This is the drum of a generator set's exhaust silencer, 400 a year, which lies across the set on two saddles 340 mm either side of its middle. In the middle it holds a basalt-wool sleeve 355 mm across and 300 mm long between two 3 mm discs, and beyond each disc an expansion chamber of at least 25 L, closed by a 3 mm end disc; two pipes of 101.6 mm enter from straight above, 250 mm either side of the middle, and braces stand 458 mm either side. Exhaust gas comes from a manifold at up to 520 °C, at 0.07 bar, and rain reaches the drum from outside.

Heat, exhaust condensate and rain together rule out painted steel, so the drum is stainless 304. Sheet of 2 mm is cut by laser with both pipe holes in it, rolled and welded along one seam. Pressure hardly loads it: 0.007 MPa x 178 mm / 2 mm is 0.6 MPa.

The wool sleeve sets the bore, 356 mm, and so the outside, 360 mm. The length adds up from the contents: 300 mm of wool, four discs of 3 mm, two chambers of 270 mm, and a 4 mm rim beyond each end disc for its weld make 860 mm. Each chamber then holds 270 mm x 99,500 mm², or 27 L, and the drum's ends stay 28 mm from the braces.

The pipe holes are 102 mm across. That leaves 0.2 mm all round, close enough to weld.

The model, in FreeCAD:

```python
"""Silencer shell."""

import FreeCAD as App
import Part
from FreeCAD import Vector

SHEET = 2  # the drum's wall
Y, Z = Vector(0, 1, 0), Vector(0, 0, 1)
BOTH = (1, -1)
TURBO_X = 250
EXHAUST_D = 101.6
EXHAUST_X = TURBO_X
SILENCER_D = 360
SILENCER_HALF = 430


def make_silencer_shell():
    base = Vector(0, 0, -SILENCER_HALF)
    outer = Part.makeCylinder(SILENCER_D / 2, 2 * SILENCER_HALF, base, Z)
    inner = Part.makeCylinder(SILENCER_D / 2 - SHEET, 2 * SILENCER_HALF, base, Z)
    # Lay the tube along X, with its seam at the bottom, clear of the holes
    shell = outer.cut(inner).rotated(Vector(0, 0, 0), Y, 90)
    holes = [
        Part.makeCylinder((EXHAUST_D + 0.4) / 2, SILENCER_D, Vector(s * EXHAUST_X, 0, 0), Z)
        for s in BOTH
    ]
    return shell.cut(holes)


result = make_silencer_shell()
Part.show(result)
```
